- Carries a vehicle's flight controller above its computer board, in a dry hull.
- Datum: the flight controller's centre. It is 44 mm wide (x) and 84 mm long (y), weighs 34 g, and sits on foam tape 2 mm thick, 36 × 70 mm.
- Four threaded pillars stand on the computer, M2.5, at x = ±24.5 and y = −39 and +19. They are open from above, with threads 7 mm deep.
- Screw heads are 4.75 mm across and 1.4 mm high, and must not touch the controller.
- The controller senses tilt, so it should sit level and firm.
- 20 a year.

A flat plate on the four pillars is enough for 34 g. ABS insulates above a live board, takes foam tape well and is milled from 2 mm sheet in one clamping. Don't cut it by laser: its edges melt and the fumes contain hydrogen cyanide.

- The outline is 57 × 86 mm with 4 mm corners. It supports the controller's full length and leaves about 2.5 mm outside each screw hole across the width.
- The four holes are 2.9 mm, on the pillars' pattern. The heads come to x = 22.1 mm and the controller ends at 22 mm. No hand places it to that 0.1 mm, but the tape holds it 0.6 mm above the heads, so they don't touch even if it goes on a little to one side.
- At 2 mm thick, an M2.5 × 6 screw keeps 4 mm in the pillar.

The pillars stand off-centre, so the plate overhangs them by 24 mm at one end. With a third of a newton on the whole plate, that end hardly bends.

The part in FreeCAD (millimetres):

```python
"""Shelf."""

import FreeCAD as App
import Part
from FreeCAD import Vector

CLEAR = {2: 2.4, 2.5: 2.9, 3: 3.4, 4: 4.5}  # clearance holes
SIDES = (1, -1)
PI_Y, PI_SIZE = -75, (56, 85)
PI_HOLES = [(s * 24.5, PI_Y - 39 + k * 58) for s in SIDES for k in (0, 1)]  # Raspberry Pi pattern, 49 x 58
SHELF_T = 2

width, depth = PI_SIZE[0] + 1, PI_SIZE[1] + 1
plate = Part.makeBox(width, depth, SHELF_T, Vector(-width / 2, -depth / 2, 0))
corners = [e for e in plate.Edges if e.BoundBox.ZLength > SHELF_T / 2]
plate = plate.makeFillet(4, corners)

holes = [Part.makeCylinder(CLEAR[2.5] / 2, SHELF_T + 2, Vector(x, y - PI_Y, -1)) for x, y in PI_HOLES]

result = plate.cut(holes)
Part.show(result)
```
